- Closes the wiring space of a table grill, and keeps the heat of the deck above from the plastic base below.
- Datum: the base's rim, a ring of radius 142.2 to 144.2 mm, on which this part lies.
- Above: the deck's underside is at 8 mm, and at 10 mm on six spokes and a hub. The spokes need support at radius 123 mm, at 30° and every 60° on, with a 3 mm rivet each. Up to 30 N comes down on one.
- Three M4 screws come up from the base at radius 128 mm, at 60°, 180° and 300°. There is no access from above.
- It must pass a curled edge of radius 146.1 mm.
- Two heater legs of 6.5 mm pass at x = ±12, y = −6.
- It carries a thermostat (holes at x = −30, y = 0 and 24), a fuse's clip (hole at 30, 3) and an M4 earth stud (0, −30).
- About 120 °C, higher in a fault. 100,000 a year.

A lid that must conduct to earth, stand 120 °C and cost little suits a pressing in 0.4 mm galvanised steel. It is embossed first and pierced afterwards, so the holes stay true.

Six conical dimples, 9.6 mm high, reach up to the spokes. They touch the deck only there; under most of it 7.6 mm of air remains. Their sides slope at 35°, which suits the press and also carries the load outward: each cone's foot ends at 123 + 19.2 = 142.2 mm, where the base's rim begins.

The hub is raised 2 mm, which still leaves 7.6 mm under the deck's raised hub and 5.6 mm just outside it. The outer radius of 145.5 mm overhangs the base by 1.3 mm and clears the curled edge by 0.6 mm.

Thin sheet holds no thread, and nobody can reach a nut from above. The three screw holes are therefore hexagons, 6.1 mm across flats, for M4 blind rivet nuts that cannot turn.

CAD program (OpenSCAD, mm):

```openscad
/* Heat shield. z = 0 is its top face, 0.4 mm above the base's rim; BASE_Z, DECK_Z, PAN_Z, HUB_Z and SHIELD_Z are heights above the table. */

$fn = 96;
FN_LARGE = 360;  // for the hub and the rim
eps = 0.001;

BASE_Z = 70;
DECK_Z = 78;
PANS = 6;
DECK_T = 0.4;
STAR_H = 2;
PAN_Z = DECK_Z + DECK_T;
HUB_Z = PAN_Z + STAR_H;
SHIELD_R = 145.5;
SHIELD_T = 0.4;
SHIELD_HUB_R = 58;
SHIELD_HUB_H = 2;
DIMPLE_R = 5.5;
SHIELD_SLOPE = 35;
SHIELD_ROUND = 3;
// hexagon holes for M4 blind rivet nuts, midway between the dimples
SCREW_AT = 128;
SCREW_ANGLES = [60, 180, 300];
NUT_HOLE = 6.1;
SHIELD_Z = BASE_Z + SHIELD_T;
DIMPLE_H = HUB_Z - DECK_T - SHIELD_Z;
TUBE_D = 6.5;
LEG_X = 12;
LEG_Y = -6;
SHIELD_RIVET_AT = 123;
RIVET_HOLE = 3.2;
M4_HOLE = 4.5;
GUARDS_X = 30;
GUARDS_Y = 12;
EARTH_Y = -30;
STAT_HOLE_Y = 12;
CLIP_REACH = 9;
PAN_ANGLES = [for (k = [0 : PANS - 1]) k * 360 / PANS];
SUPPORT_ANGLES = [for (a = PAN_ANGLES) a + 180 / PANS];
HUB_RIVETS = [
    [-GUARDS_X, GUARDS_Y - STAT_HOLE_Y],
    [-GUARDS_X, GUARDS_Y + STAT_HOLE_Y],
    [GUARDS_X, GUARDS_Y - CLIP_REACH]
];
LEG_HOLES = [for (s = [-1, 1]) [s * LEG_X, LEG_Y]];

function polar(radius, degrees) = [radius * cos(degrees), radius * sin(degrees)];

DIMPLES = [for (a = SUPPORT_ANGLES) polar(SHIELD_RIVET_AT, a)];

// A cone with rounded convex and concave edges, its foot sunk into the sheet by eps.
module emboss(top, high, depth) {
    steps = 12;
    shift = SHIELD_ROUND * tan(SHIELD_SLOPE / 2);
    crown = [top - shift, high - SHIELD_ROUND];
    foot = [top + high / tan(SHIELD_SLOPE) + shift, SHIELD_ROUND];
    rotate_extrude()
        polygon(concat(
            [[0, -depth - 1], [0, high - depth]],
            [for (i = [0 : steps])
                crown + polar(SHIELD_ROUND - depth, 90 - SHIELD_SLOPE * i / steps)],
            [for (i = [0 : steps - 1])
                foot + polar(SHIELD_ROUND + depth, 270 - SHIELD_SLOPE * (1 - i / steps))],
            [[foot[0], -depth - eps], [foot[0], -depth - 1]]
        ));
}

module shield_form(depth) {
    translate([0, 0, -25 - depth])
        cylinder(r = SHIELD_R + 15 + depth, h = 25, $fn = FN_LARGE);
    emboss(SHIELD_HUB_R, SHIELD_HUB_H, depth, $fn = FN_LARGE);
    for (p = DIMPLES)
        translate(p) emboss(DIMPLE_R, DIMPLE_H, depth);
}

module outline() {
    linear_extrude(height = 2 * (HUB_Z - BASE_Z), center = true)
        difference() {
            circle(r = SHIELD_R, $fn = FN_LARGE);
            for (p = LEG_HOLES)
                translate(p) circle(d = TUBE_D + 1);
            for (p = concat(HUB_RIVETS, DIMPLES))
                translate(p) circle(d = RIVET_HOLE);
            translate([0, EARTH_Y]) circle(d = M4_HOLE);
            for (a = SCREW_ANGLES)
                translate(polar(SCREW_AT, a)) circle(d = NUT_HOLE / cos(30), $fn = 6);
        }
}

intersection() {
    difference() {
        shield_form(0);
        shield_form(SHIELD_T);
    }
    outline();
}
```
